Wanted: the outer body of a geared wheel hub that also carries the tyre. Datum is the wheel's mid-plane.

The tyre has an 8 inch bead, so it needs 203 mm seats, each 14 mm wide. Side covers close both ends at ±34 mm. Each centres in a 180 mm bore by a spigot 8 mm long with an O-ring. On a 191.5 mm circle each side, three M4 screws at 0, 120 and 240 degrees hold the cover, and six M5 screws at 30 degrees and every 60 from there hold the tyre's rim ring.

Inside, a partition 179.08 mm across and 6 long is pressed in from the negative side, with retaining compound. It must stop with its front face at +3.8 and seal. A motor and gear fill the rest of the bore. The wheel carries up to 736 N and 70 N m, in mud and water. Yearly need: 80.

Everything here is round and has to run true, so the shell is turned from thick aluminium tube, 68 mm long.

Under the bead seats the wall is (203 − 180) / 2 = 11.5 mm. That gives the M5 threads 3.25 mm of metal on each side. They go 9.5 mm deep and the M4 threads 7.5, both blind, so no water gets through.

Between the seats the tyre needs no support. There the outside drops to 187 mm over 10 mm slopes, which saves about 0.4 kg a wheel and leaves a 3.5 mm wall.

The partition's seat is 179 mm, just under the main bore, so the partition passes freely until it reaches its place. A cone leads it in. There it is 0.08 mm larger than its seat, which holds it, and the compound seals the joint. A shoulder 1.5 mm high stops it at +3.8, and behind that the bore opens to 180 again. Chamfers of 0.8 mm at both mouths spare the O-rings.

The part in build123d (millimetres):

```python
"""Hub shell."""

from math import cos, hypot, radians, sin
from build123d import *

RIM_D = 203
RIM_PCD = 191.5
RIM_SCREWS = 6
RIM_THREAD = 9.5
SHELL_HALF = 34
SHELL_BORE = 180
COVER_SCREWS = 3
COVER_THREAD = 7.5
PARTITION_D = 179
PARTITION_Z = 1.8
PARTITION_T = 2
PARTITION_RIM = 6
CUT = Mode.SUBTRACT


def polar(radius, angle):
    return radius * cos(radians(angle)), radius * sin(radians(angle))


def bolt_circle(pcd, count, start=0):
    return [polar(pcd / 2, start + k * 360 / count) for k in range(count)]


def chamfered(outside, inside):
    """The two contours of a turned piece, each (r, z) with z rising; a third number is that corner's chamfer."""
    loop, contours = [*outside, *reversed(inside)], ([], [])
    for k, (r, z, *size) in enumerate(loop):
        points = [(r, z)]
        if size:
            points = [(r + size[0] * (n[0] - r) / (step := hypot(n[0] - r, n[1] - z)), z + size[0] * (n[1] - z) / step) for n in (loop[k - 1], loop[(k + 1) % len(loop)])]
        contours[k >= len(outside)].extend(points)
    return contours[0], contours[1][::-1]


def half_section(contours):
    with BuildSketch(Plane.XZ) as sketch:
        Polygon(*contours[0], *reversed(contours[1]), align=None)
    return sketch.sketch


def holes(points, d, plane=Plane.XY):
    with BuildSketch(plane) as sketch:
        with Locations(*points):
            Circle(d / 2)
    return sketch.sketch


PARTITION_FACE, PARTITION_R = PARTITION_Z + PARTITION_T, PARTITION_D / 2
PARTITION_END = PARTITION_FACE - PARTITION_RIM
SHELL_WELL, SHELL_BEAD, SHELL_SLOPE = 187, 14, 10
SHELL = chamfered(
    [(RIM_D / 2, -SHELL_HALF, 0.5), (RIM_D / 2, SHELL_BEAD - SHELL_HALF), (SHELL_WELL / 2, SHELL_BEAD + SHELL_SLOPE - SHELL_HALF), (SHELL_WELL / 2, SHELL_HALF - SHELL_BEAD - SHELL_SLOPE),
     (RIM_D / 2, SHELL_HALF - SHELL_BEAD), (RIM_D / 2, SHELL_HALF, 0.5)],
    [(SHELL_BORE / 2, -SHELL_HALF, 0.8), (SHELL_BORE / 2, PARTITION_END - 2), (PARTITION_R, PARTITION_END), (PARTITION_R, PARTITION_FACE), (PARTITION_R - 1.5, PARTITION_FACE),
     (PARTITION_R - 1.5, PARTITION_FACE + 1.5), (SHELL_BORE / 2, PARTITION_FACE + 2.5), (SHELL_BORE / 2, SHELL_HALF, 0.8)])
RIM_HOLES = bolt_circle(RIM_PCD, RIM_SCREWS, 30)
COVER_HOLES = bolt_circle(RIM_PCD, COVER_SCREWS)

with BuildPart() as shell:
    revolve(half_section(SHELL), Axis.Z)
    for side in (-1, 1):
        extrude(holes(RIM_HOLES, 5, Plane.XY.offset(side * SHELL_HALF)), -side * RIM_THREAD, mode=CUT)
        extrude(holes(COVER_HOLES, 4, Plane.XY.offset(side * SHELL_HALF)), -side * COVER_THREAD, mode=CUT)

result = shell.part
```
